A wheelchair rolls up two ramps on to this floor and is carried over stairs on it.

Datum: z 0 at the top of the supporting tubes, y forward from the rear row of fixings, x from the middle.
- Four tubes, 30 mm wide, at x +/-36 and +/-364. M5 threads at y 0, 360 and 720. The tubes end at y 750.
- A cross member behind, to y -107, with M5 threads at x +/-100 and +/-300, y -78. A back wall is screwed down there too.
- Uprights stand at x +/-379, but only behind y -142. Beside the floor stand ears, at x +/-380 from y 686 to 815, and side plates at x +/-386.
- Nuts of the ramp stops reach in to x +/-377 at y 824, up to about z -14.
- Ramps slide underneath. Deck at z -20, kerbs up to z -2 at x 71 to 83.5 and 316.5 to 329 on both sides. Wheels must roll from deck to floor.
- Nothing may reach beyond y 838.
- Payload 230 kg, its centre 131 mm ahead of the chair's rear wheels and 600 mm above the floor. The floor leans back 12 degrees on the level and up to 27 on stairs. There the load's centre hangs behind these two wheels, at x +/-292, and straps hold the chair's front down, so the two carry more than all of it: up to 1370 N each.
- Damp use. 150 a year.

Aluminium 5052-H32 bends without cracking and needs no paint. At 4 mm, a 1370 N wheel between tubes 328 mm apart, 72 mm from the outer one, gives 1370 x 0.072 x 0.256 / 0.328, about 77 N m. Spread over some 200 mm of sheet, that is roughly 144 MPa, only a tenth below the 160 or so at which H32 yields. Soft 5052 yields at about 90 and won't do.

The sheet is 756 mm wide, 2 mm clear of each ear. Ahead of y 748 it is 4 mm narrower on each side, to clear the ramp stops' nuts. One bend at y 756 turns its front into an apron that drops 17 mm over 76, so wheels climb gently and its edge ends about 3 mm above the ramp deck.

The kerbs would hit that apron, so it has four slots 15.5 mm wide, 1.5 mm clear on each side. Every wheel presses the apron down on to the ramp, so the slots end in 34 mm round holes instead of sharp corners. Sixteen 5.5 mm holes take the M5 screws. Laser cutting makes all of this before the single fold.

CAD program (CadQuery, mm):

```python
"""Floor. Here y runs rearward: y is -20 minus the brief's y, and z is the brief's z plus 255."""

import math
import cadquery as cq

PLATE = 6
SIDE_X = 389
SIDE_IN = SIDE_X - PLATE / 2
FLOOR_W = 259
FLOOR_T = 4
BEARER_X = (36, 364)
REAR_MEMBER_U = 57
FLOOR_SCREWS_U = (-740, -380, -20)
WALL_SCREWS_X = (-300, -100, 100, 300)
WALL_FOOT_U = 58
RELIEF_D, RELIEF_U = 34, -740  # the apron's slots end in round holes beside the bearers, since each wheel bends the apron down on to the ramp
RAMP_X = 200
RAMP_W = 258
RAMP_T = 3
RAMP_PLAY = 1.5
LOWER_WEB = 3.5
POST_SHIM = 1  # gap between each upright and the side plate outside it
POST_X = SIDE_IN - POST_SHIM - PLATE / 2
POST_IN = POST_X - PLATE / 2
SIDES = (-1, 1)

FLOOR_HALF = POST_IN - 1
FLOOR_SCREWS = [(s * x, u) for s in SIDES for x in BEARER_X for u in FLOOR_SCREWS_U]
WALL_FOOT_SCREWS = [(x, WALL_FOOT_U) for x in WALL_SCREWS_X]
KERB_W = 2 * RAMP_T + LOWER_WEB + 2 * RAMP_PLAY
APRON_HALF = RAMP_W / 2 - KERB_W - RAMP_PLAY  # between a ramp's kerbs
APRON_END = (-852, 242)
BEND_U = -776
BEND_R = 6
SLOT_W = RAMP_W / 2 + RAMP_PLAY - APRON_HALF
APRON_SLOTS = [
    (s * RAMP_X + t * (APRON_HALF + SLOT_W / 2), (RELIEF_U - 900) / 2) for s in SIDES for t in SIDES
]
RELIEFS = [(s * RAMP_X + t * (APRON_HALF + RELIEF_D / 2), RELIEF_U) for s in SIDES for t in SIDES]

# the apron leads down to the ramps
slope = math.atan2(FLOOR_W - APRON_END[1], BEND_U - APRON_END[0])
under_bend = (BEND_U + FLOOR_T * math.tan(slope / 2), FLOOR_W - FLOOR_T)
floor = (
    cq.Workplane("YZ")
    .polyline([
        APRON_END,
        (BEND_U, FLOOR_W),
        (REAR_MEMBER_U + 26, FLOOR_W),
        (REAR_MEMBER_U + 26, FLOOR_W - FLOOR_T),
        under_bend,
        (APRON_END[0] + FLOOR_T * math.sin(slope), APRON_END[1] - FLOOR_T * math.cos(slope)),
    ])
    .close()
    .extrude(FLOOR_HALF, both=True)
    .edges(cq.selectors.NearestToPointSelector((0, BEND_U, FLOOR_W)))
    .fillet(BEND_R + FLOOR_T)
    .edges(cq.selectors.NearestToPointSelector((0, *under_bend)))
    .fillet(BEND_R)
)

top = cq.Workplane("XY", origin=(0, 0, 200))
floor = (
    floor
    .cut(top.pushPoints(APRON_SLOTS).rect(SLOT_W, RELIEF_U + 900).extrude(100))
    .cut(top.pushPoints([(s * FLOOR_HALF, -834) for s in SIDES]).rect(8, 132).extrude(100))  # beside the ramp stops' nuts
    .cut(top.pushPoints(RELIEFS).circle(RELIEF_D / 2).extrude(100))
    .cut(top.pushPoints(FLOOR_SCREWS + WALL_FOOT_SCREWS).circle(5.5 / 2).extrude(100))
)

result = floor
```
